Each of the robot's two water inlets screws off for service. I need the fixed half of that joint, welded to the pipework.

Take the pipe's mouth as datum. The pipe is cast stainless 304, 78 mm outside and 66 bore. The inlet brings a male G 2 1/2 thread, 22 mm long, and its end face squeezes a flat rubber gasket, 66 × 72.6 × 2, which needs a seat. Water is at 12 bar, often dirty, with up to 40 L/s in each inlet.

The robot drags its hose by this joint: 1.5 kN at any angle, acting 510 mm out from the datum. Keep it within 95 mm across, because the other inlet stands close beside it. Two per robot makes 200 a year.

Side pull on the hose is the hard case: 1.5 kN × 510 mm = 765 N m at the weld. There the socket matches the pipe, 78 by 66 mm, with a section modulus of 22,700 mm³. That gives 34 MPa, far below the yield of 304, the grade that also suits the weld to the pipe. The sum counts on a weld through the whole 6 mm wall. Welded from outside, a square end fuses only about 3 mm deep, which would raise the stress to 60 MPa and leave a crevice at the root. So this end has a 30° bevel, 2.6 mm long, that leaves a 1.5 mm root face, and I ask the pipe's designer for the same on its mouth.

From the bevel the outside widens over 5.4 mm to 86, which leaves 5 mm of wall round the thread relief. The 66 mm bore runs on without a step for the first 14 mm. There a flat shoulder seats the gasket.

Next comes a relief of 76 mm, 5 mm long, where the threading tool runs out, then 17 mm of G 2 1/2 thread, about seven turns. Every surface is round, so it is turned from hollow bar, which wastes less than solid, and passivated.

The part in build123d (millimetres):

```python
"""Inlet socket."""

from build123d import *

G212 = 75.18
PIPE_D = 78
PIPE_BORE = 66
ROOT_FACE = 1.5
BEVEL = 2.6  # its length along the axis: 30 degrees across the other 4.5 of the wall


def outline(points, plane=Plane.XY):
    """A polygon; a third number rounds that corner."""
    with BuildSketch() as sketch:
        with BuildLine():
            Polyline(*[p[:2] for p in points], close=True)
        make_face()
        for x, y, radius in (p for p in points if len(p) == 3):
            fillet(sketch.vertices().sort_by_distance((x, y, 0))[0], radius)
    face = sketch.face()
    return plane * (face if face.normal_at().Z > 0 else -face)


def turned(*points):
    """Half the section of a round piece, from (diameter, z); a third number chamfers that corner."""
    spots, corners = [Vector(p[0] / 2, p[1]) for p in points], []
    for k, (point, spot) in enumerate(zip(points, spots)):
        neighbours = (spots[k - 1], spots[(k + 1) % len(spots)])
        corners += [spot + (n - spot).normalized() * point[2] for n in neighbours] if len(point) == 3 else [spot]
    return outline([(c.X, c.Y) for c in corners], Plane.XZ)


with BuildPart() as socket:
    revolve(turned((PIPE_BORE, 0), (PIPE_BORE + 2 * ROOT_FACE, 0), (PIPE_D, BEVEL), (86, 8), (86, 36, 1), (G212, 36), (G212, 19), (76, 19), (76, 14), (PIPE_BORE, 14)))

result = socket.part
```
